- Holds a thin sheet guard on the side of a wafer lift, tightened and loosened by fingers alone.
- Datum: the guard's outer face.
- The guard is 1.2 mm thick with a 3.4 mm hole. Behind it is an aluminium frame with an M3 thread, 7 mm deep.
- The screws also locate the guard, which must come back within 0.2 mm of its place.
- Load: finger torque and a hand's push on the guard.
- Space in front of the guard is free for 25 mm.
- Cleanroom air; removed at every service.
- 800 a year, two in each lift.

Fingers need something to hold, and the guard needs something to sit on, so this is a shouldered screw turned from one bar of 303, which needs no plating.

The shank is 7 mm long. Its first 1 mm stays plain at the full 3 mm diameter and lies inside the guard, so the sheet is centred within 0.2 mm all round. A thread undercut there would lose that. The remaining 6 mm is M3 and puts 5.8 mm of screw into the frame.

A square shoulder, 5 mm across, clamps the guard on a ring 0.8 mm wide around the hole. The neck behind it is 6 mm long and brings the knob out to where fingers can reach round it. The knob is 9 mm across and 11 mm long, with its edges chamfered 0.4 mm.

The model, in CadQuery:

```python
"""Thumbscrew."""

import cadquery as cq

KNOB_D = 9
KNOB_L = 11
THUMB_NECK_D = 5
THUMB_NECK_L = 6
THUMB_THREAD_L = 7

lead = 0.4
top = THUMB_NECK_L + KNOB_L

THUMBSCREW = [
    (0, -THUMB_THREAD_L),
    (3 / 2 - lead, -THUMB_THREAD_L),
    (3 / 2, -THUMB_THREAD_L + lead),
    (3 / 2, 0),
    (THUMB_NECK_D / 2, 0),
    (THUMB_NECK_D / 2, THUMB_NECK_L),
    (KNOB_D / 2 - lead, THUMB_NECK_L),
    (KNOB_D / 2, THUMB_NECK_L + lead),
    (KNOB_D / 2, top - lead),
    (KNOB_D / 2 - lead, top),
    (0, top),
]

screw = cq.Workplane("XZ").polyline(THUMBSCREW).close().revolve(360, (0, 0, 0), (0, 1, 0))

result = screw
```
